The light module of a small quadcopter plugs onto a flat roof. This is its underside: it carries the lamp board and joins it to the cover. Datum: centre of the roof face under the module, z up; mm.

- Lamp board: 24.2 square, corners R1.6, 0.8 thick, underside at z = 1.4.
- Pins: two strips, 20 x 2, hang from the board at y = ±10.5 and go down through the roof.
- Cover: 26.5 square, lands at z = 2.2. Four 1.4 pegs on a 20 x 15 grid reach down to z = 0.8.
- Screws: two, 1.6 x 5, from below at x = ±9.2 into the cover. The roof has 3.4 holes, 1.5 deep, for their heads.
- Roof: a moulding stub, 2.8 wide, stands 5.5 from the centre along y. A round well at the centre, 4 wide at its bottom and 0.6 deep, takes the stub under the base's own middle. The module must fit either way round.
- Fingers pull the module off by its sides.
- 3,000 a year.

Little force acts here, as the screws clamp board and cover directly above their heads. ABS, injection moulded, is stiff enough and keeps its size.

The base is a tray 26.5 square and 2.2 high. A recess with 0.4 play takes the board, whose top then lies flush with the rim, so the cover rests on both. The floor is 1.4 thick. Two slots of 20.4 x 2.4 let the pin strips through, and four 1.6 holes take the cover's pegs.

The screw heads are sunk 0.4 into the floor. The remaining 0.9 of each 1.3 mm head sits in the roof's holes, so the base lies flat. Two 4 mm holes, 5.5 either side of the centre, clear the roof's stub whichever way the module is turned. The lowest 0.5 mm is drawn in to 25 square.

The model, in OpenSCAD:

```openscad
// Module base.

$fn = 96;
eps = 0.01;

DRAFT = 1;  // degrees, on moulded walls
SIDES = [1, -1];
CLEARANCE_D = 1.9;
MODULE_W = 26.5;
MODULE_R = 2.6;
BASE_FOOT_W = 23.8;
BASE_FOOT_H = 0.5;
BASE_FLOOR = 1.4;
BASE_H = 2.2;
LIGHT_W = 24.2;
LIGHT_R = 1.6;
THIN_BOARD = 0.8;
LIGHT_PLAY = 0.4;
PEG_GRID = [20, 15];
PEG_HOLE = 1.6;
MODULE_SCREW_PITCH = 18.4;
HEAD_HOLE_D = 3.4;
HEAD_SUNK = 0.4;
ROW_PITCH = 21;  // two strips of 2 mm pitch
PIN_PITCH = 2;
PINS = 10;
STRIP_W = 2;
STRIP_PLAY = 0.4;
SPRUE_ROOM_D = 4;
CANOPY_GATE = 5.5;  // ahead of the module's middle, where the base is fed

module rounded_square(width, radius) {
    offset(r = radius)
        square(width - 2 * radius, center = true);
}

// A rounded square block, full size at its top and narrowing downwards.
module drafted(width, radius, height, angle = DRAFT) {
    corner = width / 2 - radius;
    hull()
        for (x = SIDES, y = SIDES)
            translate([x * corner, y * corner, 0])
                cylinder(h = height, r1 = radius - height * tan(angle), r2 = radius);
}

module strip_slots() {
    for (side = SIDES)
        translate([0, side * ROW_PITCH / 2])
            square([PINS * PIN_PITCH + STRIP_PLAY, STRIP_W + STRIP_PLAY], center = true);
}

module hole(d) {
    translate([0, 0, -eps])
        cylinder(h = BASE_H + 2 * eps, d = d);
}

module base() {
    difference() {
        union() {
            linear_extrude(BASE_FOOT_H + eps)
                rounded_square(BASE_FOOT_W + 1.2, MODULE_R - 0.7);
            translate([0, 0, BASE_FOOT_H])
                drafted(MODULE_W, MODULE_R, BASE_H - BASE_FOOT_H);
        }

        translate([0, 0, BASE_FLOOR])
            linear_extrude(THIN_BOARD + eps)
                rounded_square(LIGHT_W + LIGHT_PLAY, LIGHT_R);

        translate([0, 0, -eps])
            linear_extrude(BASE_FLOOR + 2 * eps)
                strip_slots();

        // two, as the module fits either way round
        for (side = SIDES)
            translate([0, side * CANOPY_GATE, 0])
                hole(SPRUE_ROOM_D);

        for (x = SIDES, y = SIDES)
            translate([x * PEG_GRID[0] / 2, y * PEG_GRID[1] / 2, 0])
                hole(PEG_HOLE);

        for (side = SIDES)
            translate([side * MODULE_SCREW_PITCH / 2, 0, 0]) {
                hole(CLEARANCE_D);
                translate([0, 0, -eps])
                    cylinder(h = HEAD_SUNK + eps, d = HEAD_HOLE_D);
            }
    }
}

base();
```
